- Holds a ball bearing under the moving plate of an orbital shaker, where a crank's post enters.
- Datum: bearing axis; z 0 is the plate's underside, z up.
- Bearing: 608, 22 mm outside, 7 mm wide. Its top 1.5 mm stands in a bored seat in the plate, which fixes its centre. Its inner ring and seal, inside 19 mm, must touch nothing.
- The load turns relative to the outer ring, so that ring must be tight.
- Three M4 screws come down through the plate on a 33 mm circle, at 90°, 210° and 330°.
- A pulley turns below, its top at z −9.5.
- Load: 18 N sideways. In case someone lifts the 6.2 kg machine by its tray, allow its whole weight, 61 N, along the axis.
- 9,000 a year.

The plate already centres the bearing, so this piece only has to grip the outer ring and stop it dropping out. A plain turned ring in 6061 aluminium does that, with bore and shoulder cut in one holding.

It is 7 mm high. The bore takes the lower 5.5 mm of the bearing as a press fit, 22 M7, with a 0.5 mm lead-in so the ring starts straight. Below it a 1.5 mm lip with a 19 mm opening supports only the outer ring, and carries the 61 N if the machine is lifted by its tray. The underside ends 2.5 mm above the pulley.

The outside is 42 mm. That leaves 2.5 mm of metal outside the three M4 threads and 3.5 mm between them and the bore. The threads run right through, so no nuts are needed in the narrow gap underneath.

The model, in FreeCAD:

```python
"""Bearing housing. Here z = 0 is its own underside, 7 mm below the plate's; z points up."""

import math
import FreeCAD as App
import Part
from FreeCAD import Vector

BEARING_W = 7
SHOULDER_D = 19
SEAT_D = 21.99
LEAD_IN = 0.5
CUP_D, CUP_LIP, CUP_PCD = 42, 1.5, 33
REGISTER_H = 1.5
CUP_H = CUP_LIP + BEARING_W - REGISTER_H


def polar(r, angle):
    return r * math.cos(math.radians(angle)), r * math.sin(math.radians(angle))


CUP_HOLES = [polar(CUP_PCD / 2, a) for a in (90, 210, 330)]

cup = Part.makeCylinder(CUP_D / 2, CUP_H)
cup = cup.cut(Part.makeCylinder(SHOULDER_D / 2, CUP_H))
cup = cup.cut(Part.makeCylinder(SEAT_D / 2, CUP_H - CUP_LIP, Vector(0, 0, CUP_LIP)))
cup = cup.cut(Part.makeCone(SEAT_D / 2, SEAT_D / 2 + LEAD_IN, LEAD_IN, Vector(0, 0, CUP_H - LEAD_IN)))
for x, y in CUP_HOLES:
    cup = cup.cut(Part.makeCylinder(2, CUP_H, Vector(x, y, 0)))

result = cup
Part.show(result)
```
